Job: a hand knob that tightens the tilt joint of a pond spotlight. Users turn it with wet fingers, often at arm's length under water.

It runs on a stainless M4 bolt that stands 5 mm out of a flat plastic cheek, through a 4.4 mm hole, and up to 0.3 mm further when tight. The knob bears on that cheek. Round it is a recess 27 mm across, open to the outside, so fingers need some room at the edge.

The user should reach 0.5 N m without a tool, which pulls the bolt with about 270 N. The knob is loosened and tightened many times over its life and stands in sun and frost. 50,000 a year, please.

Repeated tightening at 270 N would wear a thread cut in plastic, so the knob carries a bought M4 x 5 metal insert. The body is moulded ASA for the sun.

At 22 mm across, 2.5 mm stays free round the edge. Two hollows of 28 mm radius in the dome give wet fingertips flat flanks to push on, where a plain dome would slip. The hollows end 7.8 mm either side of the middle, so a fingertip pushes with a lever of about 6 mm, and 0.5 N m needs about 42 N from each of two fingers. That is a firm pinch: most adults can give it, but weak or cold hands may fall short.

The insert lies flush with the cheek face and takes all 5 mm of the bolt. Behind it the hole runs on to 8 mm, so the bolt's tip never bottoms before the joint is tight. The outside stays closed.

The knob is cored out to 1.8 mm walls. A 10 mm boss round the insert and a 5 mm web across the middle carry the torque to the finger hollows.

CAD program (FreeCAD, mm):

```python
"""Knob. A dome with two finger dimples, cored out on both sides of the insert."""

from math import cos, radians, sin, tan
import FreeCAD as App
import Part
from FreeCAD import Vector

DRAFT = 1
KNOB_R = 11
KNOB_SKIRT = 0.6
KNOB_WALL = 1.8
DIMPLE_R, DIMPLE_FLOOR, DIMPLE_LEAN = 28, 6.7, 49
BOLT_HOLE = 4.4
INSERT_D = 5
INSERT_L = 5


def lean(height, angle=DRAFT):
    return height * tan(radians(angle))


def button(radius):
    skirt = Part.makeCylinder(radius, KNOB_SKIRT)
    dome = Part.makeSphere(radius, Vector(0, 0, KNOB_SKIRT), Vector(0, 0, 1), 0, 90, 360)
    return skirt.fuse(dome)


def dimples(more=0):
    reach = DIMPLE_FLOOR + DIMPLE_R
    angle = radians(DIMPLE_LEAN)
    dimple = Part.makeSphere(DIMPLE_R + more, Vector(reach * sin(angle), 0, KNOB_SKIRT + reach * cos(angle)))
    return [dimple, dimple.rotated(Vector(0, 0, 0), Vector(0, 0, 1), 180)]


hollow = (
    button(KNOB_R - KNOB_WALL)
    .cut(dimples(KNOB_WALL))
    .cut(Part.makeCone(INSERT_D, INSERT_D + lean(KNOB_R), KNOB_R))
    .cut(Part.makeBox(KNOB_R * 2, INSERT_D, KNOB_R, Vector(-KNOB_R, -INSERT_D / 2, 0)))
)

insert_hole = Part.makeCylinder(INSERT_D / 2, INSERT_L).multiFuse([
    Part.makeCylinder(BOLT_HOLE / 2, 1, Vector(0, 0, INSERT_L)),
    Part.makeCone(BOLT_HOLE / 2, 0, 2, Vector(0, 0, INSERT_L + 1)),
])

knob = button(KNOB_R).cut(dimples()).cut(hollow).cut(insert_hole)

result = knob
Part.show(result)
```
